Radio noise from inside an optical module must not escape round its two fibre receptacles. We need a seal between them and the metal case.

- Each receptacle is a steel barrel, 2.92 in diameter, with a flange 5 in diameter behind it. The axes are 6.25 mm apart.
- The barrels pass through 3.1 mm holes in the case wall. Wall and flange face each other 0.5 mm apart, in a pocket 5.1 mm high.
- The case is split on the plane of the axes. There the gap opens to 0.65 mm, with ramps, and the receptacles are pushed down into it with the seal already on.
- It must connect flange and case electrically all round, from 0 to 70 °C, and go on by hand as a single piece.
- 50,000 a year.

A closed electrical path round each barrel needs a soft conductor under steady squeeze. I use silicone filled with nickel-graphite, injection-moulded.

Two rings, 2.9 inside and 4.5 outside, fit over the barrels. They are 0.65 thick in a 0.5 gap, a squeeze of 23% that fades to nothing at the split, where contact is to be tested. At 0.65 they also just enter the wider gap at the split, and the ramps compress them on the way down. The front edges are rounded 0.3 so that they slide on the ramps and don't catch. The pocket leaves 0.3 round each ring for the rubber to bulge.

A bridge 2 wide joins the rings at the right pitch, so there is one piece to handle. It is 0.5 thick, the same as the gap, and adds no load.

The part in FreeCAD (millimetres):

```python
"""Port gasket."""

import FreeCAD as App
import Part
from FreeCAD import Vector

PORT_PITCH = 6.25
PORT_YS = (PORT_PITCH / 2, -PORT_PITCH / 2)  # transmit, receive
CASE_D = 2.9
RING_D = 4.5
RING_T = 0.65
RING_GAP = 0.5
BRIDGE_W = 2
BEAD_R = 0.3

rings = []
for y in PORT_YS:
    base = Vector(0, y, -RING_T)
    ring = Part.makeCylinder(RING_D / 2, RING_T, base).cut(
        Part.makeCylinder(CASE_D / 2, RING_T, base)
    )
    bottom_edges = [e for e in ring.Edges if e.BoundBox.ZMax < -RING_T / 2]
    rings.append(ring.makeFillet(BEAD_R, bottom_edges))

bridge_l = PORT_PITCH - (RING_D + CASE_D) / 2
bridge = Part.makeBox(
    BRIDGE_W, bridge_l, RING_GAP, Vector(-BRIDGE_W / 2, -bridge_l / 2, -RING_GAP)
)

result = bridge.multiFuse(rings).removeSplitter()
Part.show(result)
```
